Background: a prosthetic finger is a chain of 14 mm tubes, opened by light springs and closed by a 0.8 mm line. This is the segment next to the palm; 80 are needed a year.

- Pin to pin 29 mm. Both joints bend 0 to 90° toward the palm and stop on metal.
- Behind: a post with an 11.8 mm ball end, flats 11 apart, a 3 mm cross pin, and a shoulder on its back 4 mm behind the pin.
- Ahead: a tube of 12 mm bore, with a slot 11.2 wide between its ears, whose back butts 4 mm behind the front pin. The joint between needs a 4 × 11 mm sleeve and a spring coil 6.5 wide and 6.3 across.
- The line leaves the post 11.5 mm behind the rear pin, 3.7 mm palmward. Its lever should grow as the knuckle bends. Bend radius at least 2 mm.
- 50 N pushes the open finger back, 76 mm from the rear pin. The line pulls up to 325 N.
- Worn daily, light, bright.

The springs are weak and the stop load is high, so I choose 7075-T6, turned from bar at both ends, notched on the mill, reamed, polished and anodised.

At the rear, a 12 mm bore and two ears straddle the post. The tube's back runs on to the shoulder. There 50 × 76 = 3800 N mm on a lever of about 6.2 mm give some 600 N, half of it on each ear. Beside the 12 mm bore the ears are 1.0 mm thick at the pin, and bear 300/(3 × 1.0) = 100 MPa.

The front is an 11.8 mm ball with 11 mm flats and a 4 mm cross hole for the sleeve. The coil sits in its 9 mm bore, and a 7.6 mm gap gives the spring's leg room as the joint bends.

The palm side is notched for 90° of bend. The line enters over a 2 mm saddle 14 mm ahead of the knuckle. It crosses the joint as a free chord, so its lever grows from 4.5 to about 11 mm. A second saddle guides it out at the front, 6.2 mm behind the front pin. At 4.5 mm its 2 mm arc would run out on the ball after 74°, so once the front joint bends past about 73° the line would turn over a sharp edge, by some 20° at full bend. At 6.2 mm the arc lies in the 14 mm tube, 0.2 mm short of the shoulder's face, and runs out on the tube's outside after 106°; the line leaves it at 91° at most. The bore's funnel stands back to suit, between 10.2 and 6.2 mm behind that pin. A full bend of the front joint takes nearly 2 mm more line than with the saddle at 4.5 mm, and I ask the drive's designer to allow for that. At about 50° of bend the line also touches the palm edge of the next tube's bore, 7 mm ahead of the pin, by just under 0.2 mm, and turns some 2° over it. That edge needs a relief for the line, 0.3 mm deep and tapering out over 3 mm, and I ask for it on the next tube.

The model, in CadQuery:

```python
"""Finger root."""

import math
import cadquery as cq

TUBE_D = 14
TUBE_BORE = 12
SIDE_PLAY = 0.2
SPIGOT_D, SPIGOT_BORE = TUBE_BORE - SIDE_PLAY, 9
SPIGOT_FLATS = 11  # which keep the slot narrow, and so leave more of the ears above the pin
EAR, EAR_H, EAR_R = 3.7, 3.5, 3  # the ears reach so far behind and above the pin
BUTT_Z = -3
NECK, NOSE = 4, 3.2  # pin to shoulder, pin to the ball's mouth
FUNNEL = (10.2, 6.2)  # the bore narrows to the ball's between these places behind the pin
NOTCH_R, EAR_ROOM_R = TUBE_D / 2 + 0.05, SPIGOT_D / 2 + 0.05  # at 90 degrees the notch meets the tube before it, or the room between the ears meets the post
ROOT_NOTCH_BACK = 2  # a root's notch stands back, to leave that face
GAP_W, GAP_Y, GAP_R, GAP_FLOOR = 7.6, 1.8, 1.3, 1.5  # in the ball, for the spring's leg
LIP_R, LIP_ROOM, LIP_RUN_OUT = 2, 3, 0.05
LIP_TURN = 110  # degrees of arc, enough to run out on the tube's outside
ROOT_LIP = 14
MIDDLE_LIP = 6.2  # behind the front pin, so that the arc lies in the tube and not in the thinner ball
PIN_D = 3
SLEEVE_D = 4
SLEEVE_EASE = 0.2
ROOT = 29


def arch(plane, r, half_width, depth):
    """An outline with a round top about the plane's origin and straight sides down to that depth."""
    spring = math.sqrt(r * r - half_width * half_width)
    return (
        plane.moveTo(-half_width, spring)
        .threePointArc((0, r), (half_width, spring))
        .lineTo(half_width, -depth)
        .lineTo(-half_width, -depth)
        .close()
    )


def segment(length):
    """The turned piece, before its cuts."""
    r, bore = SPIGOT_D / 2, TUBE_BORE / 2
    half = math.asin(NOSE / r) / 2
    return (
        cq.Workplane("XY")
        .moveTo(TUBE_D / 2, length - NECK)
        .lineTo(r, length - NECK)
        .lineTo(r, length)
        .threePointArc(
            (r * math.cos(half), length + r * math.sin(half)),
            (math.sqrt(r * r - NOSE * NOSE), length + NOSE),
        )
        .lineTo(SPIGOT_BORE / 2, length + NOSE)
        .lineTo(SPIGOT_BORE / 2, length - FUNNEL[1])
        .lineTo(bore, length - FUNNEL[0])
        .lineTo(bore, SLEEVE_EASE - NECK)
        .lineTo(bore + SLEEVE_EASE, -NECK)
        .lineTo(TUBE_D / 2, -NECK)
        .close()
        .revolve(360, (0, 0, 0), (0, 1, 0))
    )


def lip(y, wall, way):
    """The centre of a saddle in a wall at that height, and the way along the finger to which it opens."""
    return y, wall + LIP_R - LIP_RUN_OUT, way


ROOT_SADDLE = lip(ROOT_LIP, TUBE_BORE / 2, -1)


def root_saddles(length):
    return [ROOT_SADDLE, lip(length - MIDDLE_LIP, SPIGOT_BORE / 2, 1)]


def cut_saddle(body, y, z, way):
    section = arch(cq.Workplane("XZ", origin=(0, y, z - 2 * LIP_R)), LIP_R, LIP_R, LIP_ROOM)
    bend = section.revolve(LIP_TURN, (0, 2 * LIP_R, 0), (way, 2 * LIP_R, 0))
    floor = z - 2 * LIP_R
    run_out = (
        cq.Workplane("XY", origin=(0, 0, floor))
        .center(0, y + way * (2 * LIP_R + TUBE_D) / 2)
        .rect(2 * LIP_R, TUBE_D - 2 * LIP_R)
        .extrude(TUBE_D - floor)
    )
    return body.cut(bend).cut(run_out)


def ear_notch(back):
    """What the palm side of a tube loses above its ears."""
    return arch(cq.Workplane("XY", origin=(0, -back, EAR_H)), NOTCH_R, NOTCH_R, 2 * NOTCH_R).extrude(TUBE_D)


def ear_room():
    """Between the ears, for the spigot as the joint bends."""
    return arch(cq.Workplane("XY"), EAR_ROOM_R, (SPIGOT_FLATS + SIDE_PLAY) / 2, TUBE_D).extrude(TUBE_D)


def ear_corner(reach, height, r):
    """What the ears lose at their rear corner, seen along the pin."""
    return (
        cq.Workplane("YZ", origin=(0, r - reach, height - r))
        .moveTo(-r, 0)
        .threePointArc((-r * math.sqrt(0.5), r * math.sqrt(0.5)), (0, r))
        .lineTo(0, 2 * r)
        .lineTo(-2 * r, 2 * r)
        .lineTo(-2 * r, 0)
        .close()
        .extrude(TUBE_D, both=True)
    )


def cross_pin(y, d):
    return cq.Workplane("YZ", origin=(0, y, 0)).circle(d / 2).extrude(TUBE_D, both=True)


def cut_ears(body, notch_back=0):
    butt = (
        cq.Workplane("XY", origin=(0, -(TUBE_D + EAR) / 2, BUTT_Z))
        .rect(2 * TUBE_D, TUBE_D - EAR)
        .extrude(TUBE_D - BUTT_Z)
    )
    return (
        body.cut(ear_notch(notch_back))
        .cut(ear_room())
        .cut(butt)
        .cut(ear_corner(EAR, EAR_H, EAR_R))
        .cut(cross_pin(0, PIN_D))
    )


def ball_gap(pin):
    return (
        cq.Workplane("XY", origin=(0, pin + (GAP_Y + 2 * NOSE) / 2, GAP_FLOOR))
        .rect(GAP_W, 2 * NOSE - GAP_Y)
        .extrude(TUBE_D - GAP_FLOOR)
        .edges("|Z")
        .fillet(GAP_R)
    )


SLEEVE_MOUTH = SLEEVE_D + 2 * SLEEVE_EASE + 0.7  # a countersink from the ball's full width, which leaves a lead-in of 0.14 on the flat


def cut_ball(body, pin, shoulder):
    mouth = cq.Solid.makeCone(
        SLEEVE_MOUTH / 2,
        0,
        SLEEVE_MOUTH / 2,
        cq.Vector(SPIGOT_D / 2 + 0.01, pin, 0),
        cq.Vector(-1, 0, 0),
    )
    x = (SPIGOT_FLATS / 2 + TUBE_D) / 2
    y = (shoulder + pin + TUBE_D) / 2
    flats = (
        cq.Workplane("XY")
        .pushPoints([(-x, y), (x, y)])
        .rect(TUBE_D - SPIGOT_FLATS / 2, pin + TUBE_D - shoulder)
        .extrude(TUBE_D, both=True)
    )
    return body.cut(cross_pin(pin, SLEEVE_D)).cut(cq.Workplane(obj=mouth)).cut(flats)


length = ROOT
saddles = root_saddles
notch_back = ROOT_NOTCH_BACK

tube = segment(length)
tube = cut_ears(tube, notch_back)
tube = tube.cut(ball_gap(length))
tube = cut_ball(tube, length, length - NECK)
for saddle in saddles(length):
    tube = cut_saddle(tube, *saddle)

result = tube
```
